Behind a servo motor's stator, this shield carries the rear bearing, the speed sensor and both connectors. Datum: its joint with the housing; z runs rearward, angles from the right, 90° up.

- Housing: 92 mm square, corners recessed 16 mm; bore 82 × 5.5 mm.
- Bearing 32 mm across, z 0 to 10, then a 1.5 mm wave washer; 77 N radially, 50 N axially.
- Winding heads reach z 10.5; their leads must pass rearward near the top.
- Four M5 tie screws at (±40, ±24) mm, heads 8.5 mm across, seated at z 13.
- Sensor carrier: 58 mm rim, 4 mm thick, from z 21; turned for timing, then held by M3 screws at radius 31.8 mm, 30°, 150° and 270°.
- The sensor's winding reaches forward to z 17.7; its rotor's hub, 17 mm across, runs rearward from the bearing at z 10.
- Two connectors at z 14, 30 mm apart, feet 45.2 mm above the axis, four M3 each on a 19.8 mm square.
- Rear cover at z 38: spigot 80 mm, four M4 at (±23.5, ±39.5) mm.
- O-rings of 1.5 mm cord seal the housing, the cover and each connector foot. The housing and the feet have grooves for theirs, at the feet 18.5 mm inside and 22.5 mm outside; the cover's needs one here.
- One M4 earth screw.
- IP64, about 100 °C; 5,000 a year.

So many seats at different depths suit a die casting, here in A380, with turning and milling only where something fits. The front register and the bearing seat are turned in one chucking.

A 3 mm wall at z 13.5 keeps 3 mm from the winding heads and divides them from the sensor space. An arched window, 13 mm wide over 72°, lets the leads through below the connectors. The bearing seat ends at z 11.5, which sets the wave washer to its working height.

Three posts carry the sensor's rim. Their tops stand at z 24.8, so the rim is 0.2 mm proud and the screws' washers clamp it at any angle.

A slide cores the two lead ports, 16 mm across at the top. The foot-screw holes are blind, 5.1 mm deep, since a through hole there would be a leak. The side lobes are cored from both ends around the tie screws' seats.

CAD program (CadQuery, mm):

```python
"""Rear shield."""

import math
import cadquery as cq

WIDTH = 92
FLAT_W, FLAT_R, RECESS_R = 60, 2.5, 3.5
FRONT_L = 25
HOUSING_L = 119
REAR_L = 38
HOUSING_X = FRONT_L
REAR_X = HOUSING_X + HOUSING_L
COVER_X = REAR_X + REAR_L
DRAFT, RIB_DRAFT, CORE_DRAFT, CAST_R = 0.8, 3, 1.8, 0.6
STOCK, LEAD_IN = 0.5, 0.5
REGISTER_D, REGISTER_L, REGISTER_PLAY = 82, 5, 0.04
CAVITY_D = 78.6
GLAND_DEEP = 1.15
GLAND_L = 2
LOBE_INSIDE = REGISTER_D / 2 + GLAND_DEEP + 0.2
TIE_AT, TIE_HOLE_D = (40, 24), 5.5
LOBE_WALL, LOBE_R, LOBE_PIN_D, LOBE_PIN_AT = 2, 1.9, 4, (16.3, 41.6)  # coring of the lobes
UNDER_FOOT_D, UNDER_FOOT_L, UNDER_FOOT_AT = 5, 22, (26, 36.7)
PITCH = {2.5: 0.45, 3: 0.5, 4: 0.7, 5: 0.8, 6: 1}
REAR_BEARING = (12, 32, 10, 18.4)  # 6201
REAR_BEARING_X = REAR_X
HUB_X = REAR_BEARING_X + REAR_BEARING[2]
WAVE_H = 1.5
WALL_X, WALL_T, REAR_HUB_D, WALL_HOLE_D = 157.5, 3, 39, 25
WINDOW_R, WINDOW_W, WINDOW_ARC = 30, 13, 72  # lead window under the connectors
TIE_HEAD_X, TIE_POCKET_D, REAR_LOBE_Z = 157, 8.8, 24
POST_TURNS, POST_W, POST_SCREW_R = (30, 150, 270), 8, 31.8
EARTH_TURN, EARTH_R, EARTH_X = 200, 33, 174
EARTH_W = 9.5
SEAT_H = 45.2
SOCKET_X, SOCKET_Y = 158, 15  # two M23 cable plugs, 28 across, stand 2 apart
PORT_D, PORT_DEEP, POST_SPOT_D = 16, 17, 10
FOOT_THREAD_L, FOOT_DRILL_L = 4.3, 5.1  # blind and flat-bottomed, as they lie outside the O-ring
COVER_THREAD_L, POST_THREAD_L, EARTH_THREAD_L = 8, 7, 9
CLAMP_BITE = 0.2  # by which a clamped rim stands proud
TACHO_X = 165
CARRIER_FLANGE_D = 58
CARRIER_FLANGE_T = 4
COVER_REGISTER_D = 80
COVER_SCREW_AT = (23.5, 39.5)
FOOT_HOLES = 19.8


def polar(r, turn):
    return r * math.cos(math.radians(turn)), r * math.sin(math.radians(turn))


def four(u, v):
    """A place mirrored into all four quarters."""
    return [(u, v), (-u, v), (-u, -v), (u, -v)]


def placed(tool, places):
    """A tool repeated at places (x, y) or (x, y, z)."""
    return cq.Compound.makeCompound([tool.val().moved(cq.Location(cq.Vector(*p))) for p in places])


def outline(*corners):
    """A polygon through corners (u, v) or (u, v, radius)."""
    sketch = cq.Sketch().polygon([c[:2] for c in (*corners, corners[0])])
    for u, v, radius in (c for c in corners if len(c) == 3):
        sketch = sketch.reset().vertices(cq.selectors.NearestToPointSelector((u, v, 0))).fillet(radius)
    return sketch.reset()


def turned(*corners):
    """A round piece from half its section: corners (radius, z)."""
    return cq.Workplane("XZ").placeSketch(outline(*corners)).revolve(360, (0, 0, 0), (0, 1, 0))


def drill_point(d):
    return d / 2 / math.tan(math.radians(59))


def drill_depth(thread, depth):
    """Full depth of the tap drill under a blind thread."""
    return depth + 3 * PITCH[thread]


def tapped(thread, depth):
    """The room of a blind tapped hole, from the origin down Z."""
    core, bottom = thread - PITCH[thread], drill_depth(thread, depth)
    return turned((0, 0), (thread / 2, 0), (thread / 2, -depth), (core / 2, -depth), (core / 2, -bottom), (0, -bottom - drill_point(core)))


def slope(length, angle=CORE_DRAFT):
    return abs(length) * math.tan(math.radians(angle))


def drafted(d, z0, z1, angle=CORE_DRAFT):
    """A boss or core pin, d across at z0 and narrowing toward z1."""
    return turned((0, z0), (d / 2, z0), (d / 2 - slope(z1 - z0, angle), z1), (0, z1))


def body_corners():
    """The cross-shaped outline that housing, shields and cover share."""
    a, b = WIDTH / 2, FLAT_W / 2
    corners = [(a, b, FLAT_R), (b, b, RECESS_R), (b, a, FLAT_R)]
    for _ in range(3):
        corners += [(-v, u, r) for u, v, r in corners[-3:]]
    return corners


def lobe_cores(z0, z1, inside, turns, inset=0):
    """Cores that hollow the two lobes of each side that faces one of turns, outside the radius inside, from their mouths at z0 to z1."""
    # Centres of the rounded corners, LOBE_R within the mouth
    x, y = WIDTH / 2 - LOBE_WALL - inset - LOBE_R, FLAT_W / 2 - LOBE_WALL - inset - LOBE_R
    r = inside + LOBE_R
    low, high = math.degrees(math.acos(x / r)), math.degrees(math.asin(y / r))
    up = z1 > z0
    core = (
        cq.Workplane(cq.Plane(origin=(0, 0, z0), xDir=(1, 0, 0), normal=(0, 0, 1 if up else -1)))
        .moveTo(*polar(r, low))
        .lineTo(x, y)
        .lineTo(*polar(r, high))
        .threePointArc(polar(r, (low + high) / 2), polar(r, low))
        .close()
        .offset2D(LOBE_R)
        .extrude(abs(z1 - z0), taper=CORE_DRAFT)
        .faces(">Z" if up else "<Z")
        .edges()
        .fillet(CAST_R)
        .mirror("XZ", union=True)
    )
    return cq.Compound.makeCompound([core.rotate((0, 0, 0), (0, 0, 1), turn).val() for turn in turns])


def cast_spigot(d, face, end):
    """A spigot as cast: stock, draft and a radius at its root."""
    r, stock = d / 2 + STOCK, math.copysign(STOCK, end - face)
    r -= STOCK if False else 0
    return turned((0, face), (r + 1.2, face), (r + 1.2, face + stock), (r, face + stock, 0.8), (r - slope(end - face), end + stock), (0, end + stock))


def spigot_path(d, face, end):
    """A turned spigot, from its lead-in to the joint face."""
    return [(d / 2 - LEAD_IN, end), (d / 2, end - math.copysign(LEAD_IN, end - face)), (d / 2, face)]


def spigot_cut(d, face, end):
    """What turning takes off a cast joint face and its spigot."""
    inside, beyond = d / 2 - 8, end + math.copysign(1, end - face)
    return turned(*spigot_path(d, face, end), (WIDTH, face), (WIDTH, beyond), (inside, beyond), (inside, end))


def register_path(d, face, way):
    """A bored register with its O-ring step, from the mouth inward."""
    r, step = d / 2, d / 2 + GLAND_DEEP
    return [(step + 0.3, face), (step, face + way * 0.3), (step, face + way * GLAND_L), (r, face + way * GLAND_L), (r, face + way * (REGISTER_L + 0.5))]


def register_cut(d, face, way):
    path = register_path(d, face, way)
    return turned((0, face), *path, (0, path[-1][1]))


WALL_Z, TIE_SEAT_Z = WALL_X - REAR_X, TIE_HEAD_X - REAR_X
POST_SEAT_Z = TACHO_X - REAR_X
POST_TOP_Z = POST_SEAT_Z + CARRIER_FLANGE_T - CLAMP_BITE
REAR_SEAT_Z = HUB_X + WAVE_H - REAR_X
REAR_SEAT = [(REAR_BEARING[1] / 2 + LEAD_IN, -1), (REAR_BEARING[1] / 2, LEAD_IN - 1), (REAR_BEARING[1] / 2, REAR_SEAT_Z)]
FOOT_SCREWS = [(side * SOCKET_Y + u, SOCKET_X + v) for side in (-1, 1) for u, v in four(FOOT_HOLES / 2, FOOT_HOLES / 2)]


def window_core():
    start, end = 90 - WINDOW_ARC / 2, 90 + WINDOW_ARC / 2
    inner, outer = WINDOW_R - WINDOW_W / 2, WINDOW_R + WINDOW_W / 2
    return (
        cq.Workplane("XY", origin=(0, 0, WALL_Z - 2))
        .moveTo(*polar(outer, start))
        .threePointArc(polar(outer, 90), polar(outer, end))
        .tangentArcPoint(polar(inner, end), relative=False)
        .threePointArc(polar(inner, 90), polar(inner, start))
        .tangentArcPoint(polar(outer, start), relative=False)
        .close()
        .extrude(WALL_T + 2, taper=RIB_DRAFT)
    )


def port_cores():
    """The lead ports, which a slide cores from above."""
    core = drafted(PORT_D, WIDTH / 2 + 1, SEAT_H - PORT_DEEP, RIB_DRAFT).rotate((0, 0, 0), (1, 0, 0), -90)
    return placed(core, [(side * SOCKET_Y, 0, SOCKET_X - REAR_X) for side in (-1, 1)])


def add_bosses(part, turns, r, length, width, corner, top, draft):
    """Bosses on the wall, at radius r, with cast radii where they meet the floor and the side of the cavity."""
    floor = WALL_Z + WALL_T
    boss = (
        cq.Workplane("XY", origin=(r, 0, floor - 1))
        .placeSketch(cq.Sketch().rect(length, width).vertices().fillet(corner).reset())
        .extrude(top - floor + 1, taper=draft)
    )
    for turn in turns:
        part = part.union(boss.rotate((0, 0, 0), (0, 0, 1), turn))

    def at_root(edge):
        c = edge.Center()
        for turn in turns:
            x, y = polar(1, turn)
            u, v = c.x * x + c.y * y, c.y * x - c.x * y
            if abs(v) < width / 2 and 24 < u < 41 and floor - 0.1 < c.z < top + 0.1:
                return c.z < floor + 0.1 or u > 37.5
        return False

    return part.edges().filter(at_root).fillet(CAST_R)


def rear_casting():
    """Without its lead ports."""
    front, top, floor = -REGISTER_L - STOCK, REAR_L + STOCK, WALL_Z + WALL_T
    cavity, hub, seat, room = CAVITY_D / 2, REAR_HUB_D / 2, REAR_BEARING[1] / 2 - 0.3, COVER_REGISTER_D / 2 - 0.3
    part = (
        cq.Workplane("XY", origin=(0, 0, -STOCK))
        .placeSketch(outline(*body_corners()))
        .extrude(REAR_L + 2 * STOCK, taper=DRAFT)
        .union(cast_spigot(REGISTER_D, 0, -REGISTER_L))
    )
    # Room for the winding head, and the feedback cavity behind the wall
    part = part.cut(turned((0, front), (cavity, front), (cavity - slope(WALL_Z - front), WALL_Z, 1.5), (hub + slope(WALL_Z + 1), WALL_Z, 1.5), (hub, -1),
                           (seat, -1), (seat - slope(REAR_SEAT_Z), REAR_SEAT_Z - STOCK, 1), (WALL_HOLE_D / 2 + 0.2, REAR_SEAT_Z - STOCK),
                           (WALL_HOLE_D / 2, floor), (0, floor)))
    part = part.cut(turned((0, top), (room, top), (room - slope(top - floor), floor, 1), (0, floor)))
    part = part.cut(window_core())
    # Posts of the tachometer, and the earth boss
    part = add_bosses(part, POST_TURNS, POST_SCREW_R + 1.5, 17, POST_W, 2, POST_TOP_Z + STOCK, RIB_DRAFT)
    part = add_bosses(part, (EARTH_TURN,), EARTH_R + 2.5, 13, EARTH_W, 2.5, EARTH_X - REAR_X + STOCK, CORE_DRAFT)
    # Cored lobes
    return (
        part.cut(placed(drafted(TIE_HOLE_D - 0.4, -STOCK, TIE_SEAT_Z + STOCK), four(*TIE_AT)))
        .cut(lobe_cores(top, TIE_SEAT_Z + STOCK, LOBE_INSIDE, (0, 180), 0.3))
        .cut(lobe_cores(-STOCK, TIE_SEAT_Z - 5, LOBE_INSIDE, (0, 180)))
        .cut(lobe_cores(-STOCK, REAR_LOBE_Z, LOBE_INSIDE, (270,)))
        .cut(placed(drafted(UNDER_FOOT_D, -STOCK, UNDER_FOOT_L), four(*UNDER_FOOT_AT)[:2]))
        .cut(placed(drafted(LOBE_PIN_D, top, REAR_LOBE_Z + 1.5), four(*LOBE_PIN_AT)))
        .cut(placed(drafted(3, top, REAR_L - COVER_THREAD_L), four(*COVER_SCREW_AT)))
    )


rear = cq.Workplane("XY", origin=(0, 0, REAR_L))
seat = cq.Workplane(cq.Plane(origin=(0, SEAT_H, 0), xDir=(1, 0, 0), normal=(0, 1, 0)))
posts = [polar(POST_SCREW_R, a) for a in POST_TURNS]
earth = polar(EARTH_R, EARTH_TURN)

part = (
    rear_casting()
    .cut(spigot_cut(REGISTER_D - REGISTER_PLAY, 0, -REGISTER_L))
    .cut(turned((0, -1), *REAR_SEAT, (0, REAR_SEAT_Z)))
    .cut(rear.box(2 * WIDTH, 2 * WIDTH, 10, centered=(True, True, False)))
    .cut(register_cut(COVER_REGISTER_D, REAR_L, -1))
    .cut(cq.Workplane("XY", origin=(0, 0, POST_SEAT_Z)).circle(CARRIER_FLANGE_D / 2).extrude(REAR_L - POST_SEAT_Z))
    .copyWorkplane(rear)
    .pushPoints(four(*TIE_AT))
    .cboreHole(TIE_HOLE_D, TIE_POCKET_D, COVER_X - TIE_HEAD_X)
    .cut(placed(tapped(4, COVER_THREAD_L), [(u, v, REAR_L) for u, v in four(*COVER_SCREW_AT)]))
    .cut(cq.Workplane("XY", origin=(0, 0, POST_TOP_Z)).pushPoints(posts).circle(POST_SPOT_D / 2).extrude(1))
    .cut(placed(tapped(3, POST_THREAD_L), [(x, y, POST_TOP_Z) for x, y in posts]))
    # bare seat of the earth lug
    .cut(cq.Workplane("XY", origin=(*earth, EARTH_X - REAR_X)).circle(POST_SPOT_D / 2).extrude(1))
    .cut(placed(tapped(4, EARTH_THREAD_L), [(*earth, EARTH_X - REAR_X)]))
)

# Seat, ports and threads of the two connectors
result = (
    part.cut(seat.box(2 * WIDTH, 2 * WIDTH, 10, centered=(True, True, False)))
    .cut(port_cores())
    .copyWorkplane(seat)
    .pushPoints([(y, REAR_X - x) for y, x in FOOT_SCREWS])
    .cboreHole(3 - PITCH[3], 3, FOOT_THREAD_L, FOOT_DRILL_L)
)
```
